On the shaft of a servo motor, something must keep the front bearing's inner ring from creeping forward under 120 N along the shaft, and at some sites the lip of a standard rotary seal will rub on it. Counting back from the flange face, the journal is 35.01 mm across from 0 mm, the inner ring starts at 13 mm and is 46.5 mm across at its shoulder, and a still part with a 62 mm bore surrounds the space. The shaft turns at up to 6,000 rpm in dusty, splashed air, and 5,000 motors a year need one each.

A plain ring with a tight bore does this without a groove or thread to weaken the shaft.

The bore is 34.97 mm on the 35.01 mm journal, 0.04 mm tight. With a 42 mm outside that presses with 37 MPa. Over 10.4 mm of length and at a friction of 0.12, it grips with 5 kN, some forty times the load. To slip on freely it must be more than 95 K warmer than the shaft.

The outside of 42 mm is a seal size, and stays inside the bearing ring's shoulder. A seal lip would wear soft steel, so the sleeve is turned from 100Cr6, hardened, and ground inside and out. A long bevel at the front, 1 mm deep over 1.7 mm, leads the lip on.

It is 12 mm long and ends 1 mm behind the flange face. Chamfers of 0.8 mm in the bore help it start.

CAD program (CadQuery, mm):

```python
"""Shaft sleeve. z = 0 is its front end, 1 mm behind the flange face, and z runs toward the bearing."""

import cadquery as cq

FRONT_BEARING_AT = 13
SLEEVE_D, SLEEVE_BORE, SLEEVE_AT = 42, 34.97, 1


def profile(*points):
    """A half section of (diameter, z) points, to revolve about z."""
    return cq.Workplane("XZ").polyline([(d / 2, z) for d, z in points]).close()


length = FRONT_BEARING_AT - SLEEVE_AT
sleeve = profile(
    (SLEEVE_BORE + 1.6, 0), (SLEEVE_D - 2, 0), (SLEEVE_D, 1.7), (SLEEVE_D, length - 0.3),
    (SLEEVE_D - 0.6, length), (SLEEVE_BORE + 1.6, length),
    (SLEEVE_BORE, length - 0.8), (SLEEVE_BORE, 0.8),
).revolve(360, (0, 0, 0), (0, 1, 0))

result = sleeve
```
